The last link of a robotic finger starts with this piece, which swings 0 to 90 degrees about a 3 mm pin; with the pin as origin, X to the fingertip, Y along the pin and Z to the pad, the inner link ends in a blade from Y = -0.7 to 2.3 with a 9.1 mm long bush, a 9.6 mm pulley at Y = 3.45 and a spring of 9.7 mm at Y below -0.7. That link's stops are a square shoulder at X = -5 on the back and a 45 degree face through the pin on the pad side. A force sensor 6 x 8 x 4.5 mm sits at X = 16.5, Z = 1.5, and a cord from the pulley pulls it back with 89 N; the sensor's 1.3 mm lead runs back through this piece to a hole in the inner link at Y = 1.4, Z = -5.3; a spring leg ends at X = 12, Y = -1.3, Z = -4.5; the tip's frame needs a round seat beyond X = 12.5. The pad takes 7 N sideways at X = 40. The finger is at most 17 mm thick, and 100 are needed a year.

Two cheeks must straddle bush, pulley and spring, so the piece is a fork with a 9.2 mm gap, which leaves 0.1 mm of side play. Over its flats it is 14.4 mm wide, so each cheek is 2.6 mm thick. It starts as turned 16 mm bar of 7075 with an 11 mm spigot for the tip's frame, and is then milled.

The stops cost no extra parts: a square heel meets the inner link's shoulder when straight, and a 45 degree face meets its mitre at 90 degrees.

A 7 mm bore lets the cord run from the pulley to the sensor, and the lead run back on the side away from the pad. The sensor lies in a slot across the spigot's end. Being 8 mm wide it spans the bore, and the cord's 89 N press it on about 8.6 mm2 of metal, or 10 MPa. A 1.5 mm hole takes the spring's leg.

CAD program (build123d, mm):

```python
"""Distal core."""

from build123d import *

X, Y, Z = Vector(1, 0, 0), Vector(0, 1, 0), Vector(0, 0, 1)
CUT = Mode.SUBTRACT
LEAD_IN = 0.3
FINGER_D, FINGER_W, FORK_W = 16, 14.4, 9.2
PIN_D, PIN_SEAT_D, PIN_SEAT_DEPTH = 3, 5, 0.9
HEEL = 5
DISTAL_MOUTH = -4.4
INSIDE_R = 1.6
CORE_BORE = 7
LEAD_WAY = (1.4, -5.3)
CHEEK_R, DISTAL_FLOOR, DISTAL_L, COLLAR_HOLE = 4.8, 9, 12.5, 1.5
SPIGOT_D, SPIGOT_END, DISTAL_BORE_Z = 11, 18, 0.5
OUTER_LEG_D = 1.5
OUTER_LEG_WAY = (-1.3, -4.13)
CELL_X = 16.5
CELL_Z = 1.5
CELL_T = 4.5
PIN_HEAD = PIN_SEAT_DEPTH - FINGER_W / 2


def facing(at, way):
    """A place at a point, its Z along a direction."""
    return Plane(Vector(at), z_dir=way).location


def block(x0, x1, y0, y1, z0, z1, mode=Mode.ADD):
    with Locations((x0, y0, z0)):
        Box(x1 - x0, y1 - y0, z1 - z0, align=Align.MIN, mode=mode)


def rod(d, at, way, length, mode=Mode.ADD):
    with Locations(facing(at, way)):
        Cylinder(d / 2, length, align=(Align.CENTER, Align.CENTER, Align.MIN), mode=mode)


def hole(d, at, way, depth, mouth=0):
    """A hole from a face; mouth is the diameter of its 90 degree countersink."""
    rod(d, at, way, depth, CUT)
    if mouth:
        with Locations(facing(at, way)):
            Cone(mouth / 2, d / 2, (mouth - d) / 2, align=(Align.CENTER, Align.CENTER, Align.MIN), mode=CUT)


def across(sketch, y0, y1, mode=Mode.ADD):
    """A side view (x, z) drawn out along the pin."""
    extrude(Plane.XZ.offset(-y0) * sketch, y1 - y0, dir=Y, mode=mode)


def corners(sketch, *points):
    return [sketch.vertices().sort_by_distance((*p, 0))[0] for p in points]


def fork(mouth, floor):
    """The gap between two cheeks, with a lead-in for the bush."""
    half = [(floor, FORK_W / 2), (mouth, FORK_W / 2), (mouth - 2, FORK_W / 2 + 2)]
    with BuildSketch(mode=Mode.PRIVATE) as gap:
        Polygon(*half, *[(x, -y) for x, y in reversed(half)], align=None)
    extrude(gap.sketch, FINGER_D, both=True, mode=CUT)


def cheek_view():
    """Side view of the distal core: a square heel stops extension, a mitre stops flexion."""
    r = FINGER_D / 2 + 1
    with BuildSketch() as view:
        Polygon((-HEEL, -r), (SPIGOT_END, -r), (SPIGOT_END, r), (r, r), (CHEEK_R, CHEEK_R), (-CHEEK_R, CHEEK_R), (-CHEEK_R, -1), (-HEEL, -3), align=None)
        fillet(corners(view, (-CHEEK_R, CHEEK_R)), CHEEK_R)
        fillet(corners(view, (CHEEK_R, CHEEK_R), (-CHEEK_R, -1)), INSIDE_R)
    return view.sketch


r = FINGER_D / 2
with BuildPart() as piece:
    rod(FINGER_D, (-HEEL, 0, 0), X, HEEL + DISTAL_L)
    rod(SPIGOT_D, (0, 0, 0), X, SPIGOT_END)
    chamfer(piece.edges().sort_by(Axis.X)[-1], LEAD_IN)
    across(cheek_view(), -FINGER_W / 2, FINGER_W / 2, Mode.INTERSECT)
    fork(DISTAL_MOUTH, DISTAL_FLOOR)
    hole(PIN_D, (0, PIN_HEAD, 0), Y, FINGER_W, PIN_D + 2 * LEAD_IN)
    hole(PIN_SEAT_D, (0, -FINGER_W / 2, 0), Y, PIN_SEAT_DEPTH)
    hole(CORE_BORE, (DISTAL_FLOOR, 0, DISTAL_BORE_Z), X, SPIGOT_END)
    hole(OUTER_LEG_D, (DISTAL_FLOOR, *OUTER_LEG_WAY), X, DISTAL_L - DISTAL_FLOOR, OUTER_LEG_D + 2 * LEAD_IN)
    hole(COLLAR_HOLE, ((DISTAL_FLOOR + DISTAL_L) / 2, LEAD_WAY[0], -r), Z, r)
    block(CELL_X, SPIGOT_END, -r, r, CELL_Z - CELL_T / 2 - 0.05, CELL_Z + CELL_T / 2 + 0.05, CUT)

result = piece.part
```
